Two arms close on a pile of wooden pallets and square it with upright posts. Pallets above a post's top can stand out of the pile, and must not catch on it. This piece extends the post upward to prevent that.
- The post below is a hollow section, 50 mm across the pile's side, 80 mm along it, with a 3 mm wall. Its top may be cut to suit.
- A flat cap closes the piece's upper end.
- Pallets can stand out by up to 45 mm.
- One arm's full push of 1.7 kN may land on the piece's tip.
- Splinters, knocks and dust are normal.

A year's machines take 120.

Leaning the extension away from the pile makes room for a pallet that stands out, and gives it a slope to slide on instead of an edge. At 22 degrees, a length of 135 mm moves the pile-side face back by about 52 mm, which covers the 45 mm asked for.

I use the post's own 50 x 80 x 3 mm section, so the outlines meet all round. The lower end is mitred at 11 degrees, half the bend, and the post's top gets the same cut. The upper end stays square for the flat cap.

The full push at the tip gives 1.7 kN x 0.135 m = 230 N m, or 19 MPa at the joint. S235 tube, sawn, welded and painted, is enough.

The model, in build123d:

```python
"""Upright flare."""

import math
from build123d import *

TUBE = 80
TUBE_WALL = 4
LIGHT_WALL = 3
UPRIGHT_W = 50
FLARE_L = 135
FLARE = 22
CUT = Mode.SUBTRACT
ACROSS = {"X": Plane.YZ, "Y": Plane.ZX, "Z": Plane.XY}
SIDES = (-1, 1)


def box_tube(axis, x, y, z, wall=TUBE_WALL, mitres=(0, 0)):
    """A hollow section about the origin. A mitre leans an end toward the next axis, about the centre line."""
    length, w, h = {"X": (x, y, z), "Y": (y, z, x), "Z": (z, x, y)}[axis]
    plane = ACROSS[axis]
    with BuildSketch(plane) as section:
        RectangleRounded(w, h, wall)
        Rectangle(w - 2 * wall, h - 2 * wall, mode=CUT)
    extrude(section.sketch, length / 2 + w * any(mitres), both=True)
    for s, angle in zip(SIDES, mitres) if any(mitres) else ():
        normal = (plane.z_dir - plane.x_dir * math.tan(math.radians(angle))) * s
        split(bisect_by=Plane(plane.z_dir * s * length / 2, z_dir=normal), keep=Keep.BOTTOM)


with BuildPart() as p:
    box_tube("Z", UPRIGHT_W, TUBE, FLARE_L, LIGHT_WALL, (FLARE / 2, 0))

result = p.part
```
